- The visible upper body of a waiter robot: chest, neck and upper skirt, smooth enough to wipe. An inner frame carries all payload.
- Datum: body axis and floor; robot faces -y, mm.
- Below: a floating skirt, 233 radius at z 474, with an upstand of 199 radius up to z 490. It moves 16 any way and must catch drips.
- Support: a nylon ring, 214 radius and 6 thick, welded in with its underside at z 505 and screwed to the frame.
- Shoulders: a 32 bar along x at z 1178; caps of 120 diameter start at x ±179.
- Neck: the head's 104 stub slides in at z 1320; a bolt at z 1288 is reached from behind.
- Front: loudspeaker at z 984, cut-out 94, four M4 at 81.5 pitch, one of them straight above the middle; 22 sensor at z 840, aimed 12 degrees down.
- Back: panel 200 x 226 at z 1097, M4 at 178 x 204.
- Tray's rear edge: y -151.
- 200 a year, without laminating.

A hollow body over 800 mm tall, with a waist narrower than its shoulders, cannot leave an injection core in one piece. Rotational moulding needs no core. I use PA6 with a 5 mm wall, then cut the openings and paint it, so no joint runs down its sides to trap food.

The process scatters by about 1 %, so no fit may depend on it. The shoulder holes are 56 mm for a 32 mm bar, and the flanks stop at x 176, 3 mm short of the caps. The lower edge is moulded 12 mm long and trimmed to z 480. That leaves a 6 mm seam, with the skirt's upstand reaching 10 mm up inside.

Two more fits are made to measure. The neck bolt's hole is 783 mm above the ring's underside, where 1 % is 8 mm and swelling adds 4 mm. It is drilled 808 mm above the trimmed edge, whatever the moulding's height, so that only the swelling is left. A 16 mm hole would leave 3 mm round the bolt's 10 mm head, too little even for that; this one is 20 mm wide and leaves 5 mm. It needs a 20 mm snap-in plug.

The support ring is a piece of its own, not in this model. Made to 214 mm radius, it would only just fit at its top edge, where a torso 1 % small is 2 mm tighter in radius. I ask its designer to cut it to 217 mm radius, enough for a torso 1 % large. It is then trimmed to each torso before it is welded in, which brings it to 214 mm in a torso of nominal size.

Speaker, sensor and back panel sit in flat recesses with sides drafted 30 degrees, so the part releases and the powder fills the corners. Threads are inserts, as nylon threads would wear. The neck opening is 106 mm, which lets the head's stub slide and take up differences in height.

The model, in build123d:

```python
"""Torso."""

import functools
import math
from build123d import *

WALL = 5  # skirt and torso
RECESS_DRAFT = 30
MELT, MELT_R = 0.65, 1.5  # the melt gathers in the corners inside, and rounds them
SEAM_Z = 480
TRIM = 12  # both shells are moulded so much longer at the seam, and cut to height
TORSO_ROWS = [  # height, half width, depth to the front, depth to the back, fullness
    (465, 237, 237, 237, 2), (525, 215, 215, 215, 2), (585, 197, 189, 189, 2), (645, 182, 167, 167, 2), (705, 169, 147, 147, 2.1),
    (765, 159, 131, 131, 2.2), (840, 153, 119, 117, 2.3), (890, 154, 118, 114, 2.4), (937, 159, 128, 114, 2.5), (993, 167, 134, 116, 2.6),
    (1050, 174, 135, 119, 2.7), (1110, 182, 131, 120, 2.9), (1170, 190, 121, 118, 3), (1210, 189, 109, 111, 3), (1238, 177, 97, 99, 2.8),
    (1256, 148, 87, 88, 2.5), (1268, 114, 78, 78, 2.2), (1277, 78, 66, 66, 2), (1283, 45, 45, 45, 2)]
FLANK_X = 176
FLANK_HOLE = 56  # 12 of play round the shoulder bar, for 6.5 of scatter and 3.5 of swell
NECK_FOOT_Z, NECK_FOOT_R, NECK_Z, NECK_R, NECK_BLEND = 1255, 82, 1320, 68, 6
NECK_HOLE, NECK_BOLT_Z, NECK_PLUG = 106, 1288, 20  # the plug's hole is drilled 808 above the trimmed edge; 5 round the bolt's head take up 4 of swell
NECK_LEAN = math.degrees(math.atan2(NECK_FOOT_R - NECK_R, NECK_Z - NECK_FOOT_Z))
SHOULDER_Z = 1178
SPEAKER_Y = -120
SPEAKER_Z = 984
RING_R = 67
SPEAKER_CUT = 94
SPEAKER_SCREW_R = 57.6
SONAR_D, SONAR_Y, SONAR_Z, SONAR_TILT = 22, -114.5, 840, 12  # sunk in the waist and aimed down, so that its beam passes under the tray
COVER = (200, 226, 16)
COVER_OPEN = (162, 192, 12)
COVER_SCREWS = (178, 204)
BACK_Y, BACK_Z = 100, 1097
SIDES = (-1, 1)
ABOVE, BELOW = (Align.CENTER, Align.CENTER, Align.MIN), (Align.CENTER, Align.CENTER, Align.MAX)
FRONT = (0, -1, 0)
BACK = (0, 1, 0)


def facing(origin, way, across=None):
    """A place whose z points along way; on an upright face its y points up."""
    return Location(Plane(origin, x_dir=across or ((-way[1], way[0], 0) if way[0] or way[1] else (1, 0, 0)), z_dir=way))


def corners(pitch, x=0, y=0):
    return [(x + i * pitch[0] / 2, y + j * pitch[1] / 2) for i in SIDES for j in SIDES]


def around(radius, count=4, start=45):
    return [(radius * math.cos(math.radians(start + 360 * k / count)), radius * math.sin(math.radians(start + 360 * k / count))) for k in range(count)]


SPEAKER_SEAT = facing((0, SPEAKER_Y, SPEAKER_Z), FRONT)
BACK_SEAT = facing((0, BACK_Y, BACK_Z), BACK)
NECK_SEAT = facing((0, NECK_R + (NECK_Z - NECK_BOLT_Z) * math.tan(math.radians(NECK_LEAN)), NECK_BOLT_Z), BACK) * Rot(-NECK_LEAN, 0, 0)
SONAR_SEAT = facing((0, SONAR_Y, SONAR_Z), FRONT) * Rot(SONAR_TILT, 0, 0)


def even(rows, count):
    """Rows at even steps, on curves that pass through the given ones and never overshoot them."""
    steps = [math.dist(a[:2], b[:2]) for a, b in zip(rows, rows[1:])]
    rates = [[(v - u) / h for u, v in zip(a, b)] for a, b, h in zip(rows, rows[1:], steps)]
    slopes = [rates[0], *([2 * p * q / (p + q) if p * q > 0 else 0 for p, q in zip(a, b)] for a, b in zip(rates, rates[1:])), rates[-1]]
    out = []
    for i in range(count):
        s, k = i * sum(steps) / (count - 1), 0
        while k < len(steps) - 1 and s > steps[k]:
            s, k = s - steps[k], k + 1
        t, h = s / steps[k], steps[k]
        out.append([(1 + 2 * t) * (1 - t) ** 2 * a + t * (1 - t) ** 2 * h * p + t * t * (3 - 2 * t) * b + t * t * (t - 1) * h * q
                    for a, b, p, q in zip(rows[k], rows[k + 1], slopes[k], slopes[k + 1])])
    return out


def girth(z, half, front, back, n, count=28):
    """Points round one level section of the torso."""
    unit = [(c / (abs(c) ** n + abs(s) ** n) ** (1 / n), s / (abs(c) ** n + abs(s) ** n) ** (1 / n)) for c, s in around(1, count, 0)]
    return [Vector(half * u, (back + front) / 2 * v + (back - front) / 2 * v * v, z) for u, v in unit]


@functools.cache
def trunk(inset):
    rings, wires = [girth(*row) for row in even(TORSO_ROWS, 44)], []
    for i, ring in enumerate(rings):
        below, above = rings[max(i - 1, 0)], rings[min(i + 1, len(rings) - 1)]
        points = [p - (ring[(k + 1) % len(ring)] - ring[k - 1]).cross(above[k] - below[k]).normalized() * inset for k, p in enumerate(ring)]
        if i in (0, len(rings) - 1):
            points = [Vector(p.X, p.Y, points[0].Z) for p in points]
        section = Edge.make_spline(points, periodic=True, parameters=list(range(len(ring) + 1)))
        flank = section.param_at_point(points[len(ring) // 2])
        wires.append(Wire([section.trim(0, flank), section.trim(flank, 1)]))  # back and front, as the mould parts
    return Solid.make_loft(wires)


def recess(seat, size, inset):
    """A drafted, flat-bottomed recess for a round (radius) or oblong (width, height, corner) fitting."""
    grow = 1 + inset * math.tan(math.radians(45 - RECESS_DRAFT / 2)) + (MELT if inset else 0)
    with BuildPart() as tool:
        with BuildSketch(Plane.XY.offset(-inset)):
            if isinstance(size, tuple):
                RectangleRounded(size[0] + 2 * grow, size[1] + 2 * grow, size[2] + grow)
            else:
                Circle(size + grow)
        extrude(amount=50, taper=-RECESS_DRAFT)
        fillet(tool.edges().group_by(Axis.Z)[0], inset or 1)
    return tool.part.moved(seat)


def sunk(form, inset, *tools):
    """A form less its recesses; inside, the melt rounds the corners that they leave."""
    for tool in tools:
        with BuildPart() as cut:
            add(form)
            add(tool, mode=Mode.SUBTRACT)
            if inset:
                fillet(cut.edges(Select.NEW), MELT_R)
        form = cut.part
    return form


@functools.cache
def torso_form(inset=0):
    lean = math.radians(NECK_LEAN)
    with BuildPart() as form:
        add(trunk(inset))
        with Locations((0, 0, SEAM_Z - TRIM + inset)):
            Box(600, 600, 100, align=BELOW, mode=Mode.SUBTRACT)
        fillet(form.edges().sort_by(Axis.Z)[0], inset / 2 or 2)
        with Locations(*[facing((s * (FLANK_X - inset), 0, SHOULDER_Z), (s, 0, 0)) for s in SIDES]):
            Box(300, 300, 50, align=ABOVE, mode=Mode.SUBTRACT)  # flats under the shoulder caps
        with BuildSketch(Plane.XZ) as neck:
            Polygon((0, NECK_FOOT_Z), (NECK_FOOT_R - inset / math.cos(lean), NECK_FOOT_Z),
                    (NECK_R - inset / math.cos(lean) + inset * math.tan(lean), NECK_Z - inset), (0, NECK_Z - inset), align=None)
            fillet(neck.vertices().group_by(Axis.Y)[-1].sort_by(Axis.X)[-1], 10 - inset)
        revolve(axis=Axis.Z)
        fillet(form.edges(Select.NEW), NECK_BLEND + inset)
    return sunk(form.part, inset, recess(SPEAKER_SEAT, RING_R, inset), recess(BACK_SEAT, COVER, inset), recess(SONAR_SEAT, SONAR_D / 2 + 2, inset))


with BuildPart() as torso:
    add(torso_form())
    add(torso_form(WALL), mode=Mode.SUBTRACT)
    with Locations((0, 0, SEAM_Z)):
        Box(600, 600, 2 * TRIM, align=BELOW, mode=Mode.SUBTRACT)
    with BuildSketch(Plane.XY.offset(NECK_Z)):
        Circle(NECK_HOLE / 2)
    with BuildSketch(NECK_SEAT):
        Circle(NECK_PLUG / 2)
    with BuildSketch(SONAR_SEAT):
        Circle(SONAR_D / 2)
    with BuildSketch(*[facing((s * FLANK_X, 0, SHOULDER_Z), (s, 0, 0)) for s in SIDES]):
        Circle(FLANK_HOLE / 2)
    with BuildSketch(SPEAKER_SEAT):
        Circle(SPEAKER_CUT / 2)
        with PolarLocations(SPEAKER_SCREW_R, 4):
            Circle(5 / 2)  # M4 inserts
    with BuildSketch(BACK_SEAT):
        RectangleRounded(*COVER_OPEN)
        with Locations(*corners(COVER_SCREWS)):
            Circle(5 / 2)  # M4 inserts
    extrude(amount=WALL + 2, both=True, mode=Mode.SUBTRACT)

result = torso.part
```
